Behind an aircraft engine's firewall, a servo works the carburettor by a pushrod. It needs a mount that is fitted from below, through a hatch. 120 a year.

x from the middle, y aft, z up; the firewall's rear face is y = 9 (mm).
- Fixing: two M4 nuts in the firewall, at x = 6 and -14, z = 262.
- Servo: case 40 × 20, screw holes 48 × 10. Its output axis runs along x through y = 50, z = 289; the longer end of the case points aft. The undersides of its flanges lie at x = 3, and its case reaches to x = -24.
- The pushrod leaves forward at x = 22 and about z = 311. A stalled servo puts up to 176 N on it, either way.
- 18 mm washers of the engine mount stand at x = ±35, z = 230 and 300.
- Engine vibration, warmth, traces of petrol.

This is a flange, a shelf and two posts in one small piece. PA12 printed from powder gives all of it without a tool and stands petrol.

The flange is 12 mm thick and 34 mm wide, which leaves 5 mm to the nearest engine washer. The stalled rod is the load case. Pushing forward, it drives the servo aft and pries the flange about its lower edge at z = 250. The screws are 12 mm above that edge, so they share 176 × 61 / 12 = 895 N. The rod runs 26 mm to one side of their middle, which shifts up to 176 × 26 / 20 = 229 N from one to the other: 676 N on the screw at x = 6 and 219 N on the other. That occurs only if the throttle jams.

The same load sets the flange's thickness. At the screws, 49 mm below the rod, it bends under 176 × 49 = 8,624 N mm. The holes leave 25 mm of its width, so at 6 mm thick it would see 57 MPa; printed PA12 breaks at about 48 MPa, and sooner when warm. At 12 mm it sees 14 MPa. Its screws are M4 × 20, which reach 8 mm into the firewall; M4 × 16 would reach only 4 mm, too little for the nuts.

A 6 mm shelf runs aft under the servo to y = 88 and ties both posts to the flange. A solid block fills the space between the firewall and the front post. The posts are 9 mm deep, with 2.3 mm pilot holes for 2.9 mm tapping screws. They leave the servo's case free between them, so it goes in from above.

The model, in CadQuery:

```python
"""Throttle bracket."""

import cadquery as cq

THICK_PLY = 9
BRACKET_SCREWS, BRACKET_T = [(x, 262) for x in (6, -14)], 12  # for M4 x 20; a stalled servo would break a flange of 6
SERVO_HOLES = [(x, y) for x in (-14, 34) for y in (5, -5)]  # standard servo: 40 x 20, holes 48 x 10
SERVO_FLANGE = (-10, -7.5)  # along the shaft, from the top of the case
SERVO_LUGS = ((-18, -10.3), (30.3, 38))
PILOT = 2.3  # for the 2.9 tapping screws
SHAFT = (13, 50, 289)  # the top of the case, on the output axis


def block(x, y, z):
    """A box between limits."""
    return cq.Workplane(origin=(x[0], y[0], z[0])).box(x[1] - x[0], y[1] - y[0], z[1] - z[0], centered=False)


def servo_lugs(reach):
    """Two posts under a servo's flanges, in the servo's own frame; reach: their extent across it."""
    return (
        cq.Workplane("YZ", origin=SHAFT)
        .workplane(offset=SERVO_FLANGE[0] - 9)
        .pushPoints([(sum(x) / 2, sum(reach) / 2) for x in SERVO_LUGS])
        .rect(SERVO_LUGS[0][1] - SERVO_LUGS[0][0], reach[1] - reach[0])
        .pushPoints(SERVO_HOLES)
        .circle(PILOT / 2)
        .extrude(9)
    )


under = SHAFT[2] - 10.3
screws = (
    cq.Workplane("XZ", origin=(0, THICK_PLY, 0))
    .pushPoints(BRACKET_SCREWS)
    .circle(4.5 / 2)
    .extrude(-BRACKET_T)
)
result = (
    block((-21, 13), (THICK_PLY, THICK_PLY + BRACKET_T), (250, 296))
    .union(block((-16, 3), (THICK_PLY, SHAFT[1] + SERVO_LUGS[1][1]), (under - 6, under)))
    .union(block((-6, 3), (THICK_PLY, SHAFT[1] + SERVO_LUGS[0][0]), (under, 296)))
    .union(servo_lugs((-11, 10)))
    .cut(screws)
)
```
